Twenty magnets, north and south in turn, are glued round a steel ring in a thruster's rotor. Neighbours pull at one another while the glue sets, so something must hold their spacing from both ends of the ring.

From the steel ring's end face: the ring is 94 mm inside, 99.2 mm outside and 38.3 mm long, on a tube of 93.9 mm. Each magnet covers 15 degrees, from radius 49.6 to 51.9 mm, and is 38 mm long. Glass tape is then wound over the magnets at 51.9 mm, and epoxy cast over everything. At the rear, a step on the tube, 96 mm across, stands 2 mm beyond the end face. Otherwise 5.5 mm is free beyond the rear end, up to a rib on the tube, and 8.7 mm beyond the front end, where the epoxy stops.

The rotor turns at 4,000 rpm. At peak torque each magnet is pushed sideways with 12 N. The part stays in and must not carry magnetic flux from pole to pole. It is needed at both ends: 600 a year.

A steel spacer would short neighbouring poles, so this is phenolic laminate. It is neither magnetic nor conducting, and it bonds to epoxy.

It is turned from tube as a collar 94 mm inside and 102.4 mm outside, whose back lies on the steel ring's end. It is 2 mm thick, which at the rear fills the space up to the step. Twenty fingers reach 4 mm over the ring. The lathe leaves them as one sleeve, and a mill cuts a gap for each magnet.

The space between magnets is 3 degrees, 2.6 mm at the steel. The fingers are 2.4 mm wide, 0.1 mm free a side. If glue failed and the two combs shared the 12 N, a finger of 2.4 × 1.55 mm would see 1.6 MPa in shear.

The outside stays 0.7 mm below the magnets' surface, so the tape bears on the magnets and not on the comb. Between two combs a magnet has 0.3 mm of end play.

The part in build123d (millimetres):

```python
"""Magnet comb. Its back lies against the steel ring's end face, at y = 0, and its fingers reach over the ring, towards -Y, between the magnets."""

from build123d import *

BOND = 0.05  # glue line, a side
CARRIER_R = 47
IRON_R = 49.6
POLES = 20
COMB_R, COMB_T, FINGER_W, FINGER_L = 51.2, 2, 2.4, 4  # a comb at each end spaces the magnets


def across(y):
    """The plane across the rotor's axis at y, seen from -Y."""
    return Plane.XZ.offset(-y)


def profile(*corners):
    """A lathe profile; a corner is (radius, y) or (radius, y, chamfer)."""
    with BuildSketch(mode=Mode.PRIVATE) as sketch:
        Polygon(*(c[:2] for c in corners), align=None)
        for r, y, size in (c for c in corners if len(c) > 2):
            chamfer(sketch.vertices().sort_by_distance((r, y, 0))[0], size)
    return sketch.sketch


def band(r0, r1, y0, y1):
    return profile((r0, y0), (r1, y0), (r1, y1), (r0, y1))


FINGER_ANGLES = [(k + 0.5) * 360 / POLES for k in range(POLES)]

with BuildPart() as comb:
    with BuildSketch(across(0)):
        with PolarLocations(COMB_R, POLES, FINGER_ANGLES[0]):
            Rectangle(2 * FINGER_L, FINGER_W)
    extrude(amount=FINGER_L)
    revolve(band(IRON_R + BOND, COMB_R, -FINGER_L, 0), Axis.Y, mode=Mode.INTERSECT)
    revolve(band(CARRIER_R, COMB_R, 0, COMB_T), Axis.Y)

result = comb.part
```
